Design the eye that a padlock's shackle passes through on a door staple. Heights are from the outer face of the staple plate's roof.

- Padlock: 8 mm shackle, passing in front of a 1.9 mm strap that lies on the roof.
- The strap's slot is 33 mm × 11 mm.
- The roof has two 8.5 mm holes, 24 mm apart.
- Behind it lies a strip 1.9 mm thick, its rear face at −4.0 mm, with a 6.2 mm round hole and a 6.2 × 7.2 mm slot at the same pitch. The piece must be fixed to this strip for good.
- The door frame is at −6.9 mm, and nothing may stand out past it.
- Top of the eye: no higher than 23 mm.
- Pull: 500 N straight out.

It is fixed during final assembly, already finished, by a tool that can hold both it and the strip. 200,000 a year, outdoors.

A bent wire with both ends riveted behind the strip meets this without machining. I use 6 mm C10C, soft enough to bend and to spread cold, zinc plated before assembly.

The legs follow the 24 mm pitch, so the bow is a half circle with a 9 mm inside radius, 1.5 times the wire. It is 30 mm wide outside and leaves 1.5 mm at each end of the strap's slot. Its top is at 18 mm, which gives an eye 10.1 mm high above the strap for the 8 mm shackle.

Treated as a beam resting on its legs, the bow sees at most 250 N × 12 mm / 21.2 mm³ = 141 MPa, before some increase for curvature.

The legs are plain, because the riveting tool sets the strip's height. The press swells them to 6.2 mm in the strip and forms heads 9 mm across and 2.4 mm high, which stop 0.5 mm short of the frame. Before riveting, 0.5 mm chamfers help the tails find their holes.

The part in CadQuery (millimetres):

```python
"""Loop, as riveted. With tail set to a length behind the strip, it is the loop before riveting.

Z = 0 is the strip's rear face, 4.0 mm behind the roof's outer face; +Z points out towards the padlock.
"""

import cadquery as cq

T = 1.9
RISE = 5
ROOF = RISE + T
WIRE_D, LEG_PITCH = 6, 24
LOOP_H = 18  # above the roof, for a padlock shackle of 8 mm
LOOP_R = LEG_PITCH / 2
BACK_Z = RISE - T - 0.2  # the strip lies just clear of the roof
LEG_L = ROOF - BACK_Z + LOOP_H - WIRE_D / 2 - LOOP_R
LEG_LEAD = 0.5  # the points that find the strip's holes, before riveting
RIVET_HOLE = WIRE_D + 0.2  # the plain leg swells tight in it, while the riveting anvil sets the strip's place
RIVET_D, RIVET_H, RIVET_R = 9, 2.4, 1.2  # heads behind the strip
tail = 0

loop = (
    cq.Workplane("XY", origin=(0, 0, LEG_L))
    .moveTo(LOOP_R, 0)
    .circle(WIRE_D / 2)
    .revolve(180, (0, 0, 0), (0, -1, 0))
)
legs = (
    cq.Workplane("XY", origin=(0, 0, T))
    .rarray(LEG_PITCH, 1, 2, 1)
    .circle(WIRE_D / 2)
    .extrude(LEG_L - T)
)
ends = (
    cq.Workplane("XY", origin=(0, 0, T))
    .rarray(LEG_PITCH, 1, 2, 1)
    .circle((WIRE_D if tail else RIVET_HOLE) / 2)
    .extrude(-T - tail)
)
loop = loop.union(legs).union(ends)
if tail:
    loop = loop.faces("<Z").edges().chamfer(LEG_LEAD)
else:
    heads = (
        cq.Workplane("XY")
        .rarray(LEG_PITCH, 1, 2, 1)
        .circle(RIVET_D / 2)
        .extrude(-RIVET_H)
    )
    loop = loop.union(heads).faces("<Z").edges().fillet(RIVET_R)

result = loop
```
